- Covers the encoder at the back of a servo motor and carries the feedback socket, which faces up.
- Datum: mouth z = 0, z rearward, shaft's axis at the centre, y up.
- Mates with a spigot 104.96 mm across and 6 long that carries a 2 mm O-ring, and with four M4 threads at radius 63.5 on the diagonals.
- Encoder inside: 54 mm across, its plate's ears reaching x = ±38; plug and screw head end at z = 34. Wires need a few millimetres more.
- Socket: flange 44.5 mm square on a rubber gasket squeezed to 0.8 mm, M3 screws on a 34.9 mm square, rear body 34.9 mm across. Its solder cups end 11.2 mm below the mounting face. 15 wires run down to the encoder.
- Room: z up to 60, top face up to 85 mm above the axis.
- Coolant spray and knocks; 6,000 a year.

The socket sets the length: its 44.5 mm flange needs a face 45 mm long, and that depth also leaves 8 mm behind the encoder's plug for wires.

I die cast the cover in A380 with walls of about 3 mm, and 4 to 6 mm at the tower's front and back. The round room draws out through the mouth, and one slide forms the pocket under the socket. The tower's face is milled at 73 mm above the axis, so the solder cups end some 35 mm above the encoder and the harness has room to fold. Columns in the pocket's corners take M3 threads 8 mm deep. They are blind, so no water follows the screws.

The mouth is turned to 105 mm for 6.3 mm. That is 0.3 deeper than the spigot, so the flat faces meet first, and a lead-in protects the O-ring. Four lugs, 5 mm thick, take the M4 screws outside the seal.

CAD program (CadQuery, mm):

```python
"""Encoder cover."""

from math import cos, radians, sin, tan
import cadquery as cq

STOCK = 0.5
DRAFT = 1.5
CORE_DRAFT = 3
SWING = 105
CLEAR = {2: 2.2, 3: 3.4, 4: 4.5, 5: 5.5, 6: 6.6}
TAP_DRILL = {2: 1.6, 3: 2.5, 4: 3.3, 5: 4.2, 6: 5, 8: 6.8}
PITCH = {2: 0.4, 3: 0.5, 4: 0.7, 5: 0.8, 6: 1, 8: 1.25}
DRILL_POINT = 140
COVER_L = 45
COVER_D = 110
COVER_WALL = 3
COVER_R = 3
COVER_DRAFT = 1
TOWER_W, TOWER_TOP, SHOULDER_W, SHOULDER_TOP = 46.5, 73, 64, 48
COVER_REGISTER_D, COVER_REGISTER_L = 105, 6
LUG_CIRCLE = 63.5
LUG_D = 12
LUG_T = 5
TOWER_POCKET = (40, 34)
COLUMN_D = 7
SOCKET_PITCH = 34.9
SOCKET_THREAD = 8
PANEL_HOLE, PANEL_DEPTH = 37, 12  # room for the socket's rear body and solder cups


def polar(r, angle):
    return r * cos(radians(angle)), r * sin(radians(angle))


def lean(height, angle):
    """How far a drafted wall of that height leans."""
    return height * tan(radians(angle))


def revolved(points):
    """A half section of (radius, z), revolved about z."""
    return cq.Workplane("XZ").polyline(points).close().revolve(360, (0, 0, 0), (0, 1, 0))


def drill_depth(size, thread):
    return thread + 3 * PITCH[size]


def tapped_hole(size, thread):
    """The room of a blind metric thread and its drill, from z = 0 down."""
    r, deep = TAP_DRILL[size] / 2, drill_depth(size, thread)
    tip = deep + r / tan(radians(DRILL_POINT / 2))
    return revolved([(0, 0), (size / 2, 0), (size / 2, -thread), (r, -thread), (r, -deep), (0, -tip)])


LUGS = [polar(LUG_CIRCLE, 45 + 90 * k) for k in range(4)]
SOCKET_HOLES = [(x * SOCKET_PITCH / 2, y * SOCKET_PITCH / 2) for x, y in ((1, 1), (-1, 1), (-1, -1), (1, -1))]


def well(width, length, inset=0):
    """The pocket under a socket, with a column left in each corner for its screw."""
    x, y, column = width / 2, length / 2, (SOCKET_PITCH - COLUMN_D) / 2
    column_r = min(COLUMN_D / 2, y - column - 1.7) + inset
    x, y, column = x - inset, y - inset, column - inset
    quarter = [(x, column), (column, column), (column, y)]
    half = quarter + [(-u, v) for u, v in quarter[::-1]]
    points = half + [(-u, -v) for u, v in half]
    reach = column + 0.1
    return (
        cq.Sketch()
        .polygon(points + points[:1])
        .vertices(cq.selectors.BoxSelector((-reach, -reach, -1), (reach, reach, 1)))
        .fillet(column_r)
        .reset()
        .vertices(">X or <X or >Y or <Y")
        .fillet(1.6 - inset)
        .reset()
    )


COVER_BORE = [(COVER_REGISTER_D / 2 + 0.6, 0), (COVER_REGISTER_D / 2, 1), (COVER_REGISTER_D / 2, COVER_REGISTER_L + 0.3), (COVER_REGISTER_D / 2 - 1, COVER_REGISTER_L + 0.3)]
TOWER_FACE = cq.Plane(origin=(0, TOWER_TOP, COVER_L / 2), xDir=(-1, 0, 0), normal=(0, 1, 0))


def cover_room():
    r, top = COVER_D / 2 - COVER_WALL, COVER_L - COVER_WALL
    room = revolved([(0, -STOCK), (r, -STOCK), (r - lean(top, DRAFT), top), (0, top)])
    return room.faces(">Z").edges().fillet(2)


def cover_casting():
    r, tall = COVER_D / 2, COVER_L + STOCK
    cover = revolved([(0, -STOCK), (r, -STOCK), (r - lean(tall, COVER_DRAFT), COVER_L), (0, COVER_L)])
    cover = cover.faces(">Z").edges().fillet(COVER_R)

    shoulder = (
        cq.Workplane("XY", origin=(0, SHOULDER_TOP / 2, -STOCK))
        .placeSketch(cq.Sketch().rect(SHOULDER_W, SHOULDER_TOP).vertices().fillet(2))
        .extrude(tall, taper=COVER_DRAFT)
    )
    tower_l = TOWER_TOP + STOCK + 1
    tower = (
        cq.Workplane("XY", origin=(0, tower_l / 2, -STOCK))
        .rect(TOWER_W, tower_l)
        .extrude(tall, taper=COVER_DRAFT)
    )
    # screw lugs
    lugs = (
        cq.Workplane("XY", origin=(0, 0, -STOCK))
        .polarArray(LUG_CIRCLE - LUG_D / 2, 45, 360, 4)
        .slot2D(2 * LUG_D, LUG_D)
        .extrude(LUG_T + STOCK, taper=CORE_DRAFT)
    )

    # the socket's pocket, from the tower's face inwards
    inwards = cq.Plane(origin=(0, TOWER_TOP + STOCK, COVER_L / 2), xDir=(1, 0, 0), normal=(0, -1, 0))
    depth = TOWER_TOP / 2
    pocket = (
        cq.Workplane(inwards)
        .placeSketch(
            well(*TOWER_POCKET),
            well(*TOWER_POCKET, inset=lean(depth, DRAFT)).moved(cq.Location(cq.Vector(0, 0, depth))),
        )
        .loft()
    )
    panel_hole = cq.Workplane(inwards).circle(PANEL_HOLE / 2).extrude(PANEL_DEPTH + STOCK, taper=CORE_DRAFT)

    return (
        cover.union(shoulder)
        .union(tower)
        .union(lugs)
        .cut(cover_room())
        .cut(pocket)
        .cut(panel_hole)
    )


bore = revolved([(0, -1), (SWING, -1), (SWING, 0), *COVER_BORE, (0, COVER_BORE[-1][1])])
tower_stock = cq.Workplane(TOWER_FACE).rect(2 * TOWER_W, 2 * COVER_L).extrude(STOCK + 2)
lug_holes = cq.Workplane("XY").pushPoints(LUGS).circle(CLEAR[4] / 2).extrude(LUG_T)
socket_hole = tapped_hole(3, SOCKET_THREAD).val()
socket_holes = (
    cq.Workplane(TOWER_FACE)
    .pushPoints(SOCKET_HOLES)
    .eachpoint(lambda loc: socket_hole.moved(loc), useLocalCoordinates=True)
)

result = cover_casting().cut(bore).cut(tower_stock).cut(lug_holes).cut(socket_holes)
```
